This piece is the backbone of a fibre print head: everything that feeds, cuts and melts the two strands hangs on it. Positions are (y, z) from the centre of its four M5 fixings, which lie 80 apart in y and 140 in z.

- Behind: two 42 mm square stepper motors with 22 mm pilots and M3 on a 31 square, axes at (-8.4, -35) and (23.8, 20).
- In front, held by M3 from behind: a cooling block at (8, -91) and (8, -114), ending at z = -125; an inlet block at (-10, 120) and (26, 120); a tube holder at (8, -7.5) and (24, -7.5), on 2.9 mm screws.
- A key must reach a set screw at (4.8, -101).
- Air-line clips screw on with M3 at (43, 95), (43, -50) and (43, -90).
- A 32 mm solenoid lies left of y = -24 at z = -101, its axis 7 in front.
- A 4 mm air tube crosses from front to back near (47, -115).
- The nozzle, at z = -185, may be pushed with 60 N.
- 25 a year.

Everything sits on two parallel faces, so a flat plate is enough: 6 mm 6061, laser cut, with the small holes drilled or tapped. Six millimetres gives the M3 clip threads two diameters of depth.

The plate is 96 wide and 260 high, which puts the centres of the M5 fixings 8 mm inside its edges. Each motor gets a 22.3 mm pilot hole and four 3.4 mm holes.

Below z = -80 the left side steps in to y = -22. The solenoid's axis is only 7 mm in front of the plate and its radius is 16, so it would otherwise cut into the plate. The lower right corner is cut off at a slant to let the air tube through.

The narrow foot is the weakest place. 60 N at the nozzle, 103 mm below the step, gives 6.2 N m on a section of 70 x 6, or 15 MPa.

CAD program (CadQuery, mm):

```python
"""Feeder plate, drawn lying flat: X and Y are the brief's y and z, and the motors sit on the back face, at Z = 0."""

import cadquery as cq

CLEAR = {3: 3.4, 4: 4.5, 5: 5.5, 6: 6.6, 8: 9, 10: 11, 12: 13.5}
TOOL_HOLES = (80, 140)
FEEDER_THICK = 6
FEEDER_OUTLINE = ((-48, 135), (-48, -80), (-22, -82), (-22, -125), (32, -125), (48, -100), (48, 135))
POLYMER_Y = 16
ROLLER_D = 13
ROLLER_AT = 15.1
# y and z where a strand is pinched, the side and diameter of its wheel
FEEDS = {"fibre": (0, -35, -1, 16.4), "polymer": (POLYMER_Y, 20, 1, 14)}
AIR_CLIPS = ((43, 95), (43, -50))
NEMA_HOLES = 31
NEMA_PILOT = 22
SINK_SCREWS = ((8, -91), (8, -114))
CUTTER_Z = -101
DIE_SCREW = (4.8, CUTTER_Z)
INLET_SCREWS = ((-10, 120), (26, 120))
STEADY_SCREWS = ((8, -7.5), (24, -7.5))
JET_CLIP = (43, -90)


def square_of(w, h=None, x=0, y=0):
    return [(x + i * w / 2, y + j * (h or w) / 2) for i in (-1, 1) for j in (-1, 1)]


def feed_axis(strand):
    """(y, z) of a feeder's wheel."""
    y, z, side, wheel = FEEDS[strand]
    nip = ROLLER_AT - (wheel + ROLLER_D) / 2
    return y + side * (wheel + nip) / 2, z


part = (
    cq.Workplane("XY")
    .polyline(FEEDER_OUTLINE)
    .close()
    .extrude(FEEDER_THICK)
    .edges("|Z")
    .fillet(4)
    .faces(">Z")
    .workplane(origin=(0, 0, 0))
    .pushPoints(square_of(*TOOL_HOLES))
    .hole(CLEAR[5])
    .pushPoints([*SINK_SCREWS, *INLET_SCREWS, *STEADY_SCREWS])
    .hole(CLEAR[3])
    .pushPoints([DIE_SCREW])  # for the key
    .hole(CLEAR[3])
    .pushPoints([*AIR_CLIPS, JET_CLIP])
    .hole(3)
)
for wheel in map(feed_axis, FEEDS):
    part = part.pushPoints([wheel]).hole(NEMA_PILOT + 0.3)
    part = part.pushPoints(square_of(NEMA_HOLES, None, *wheel)).hole(CLEAR[3])

result = part
```
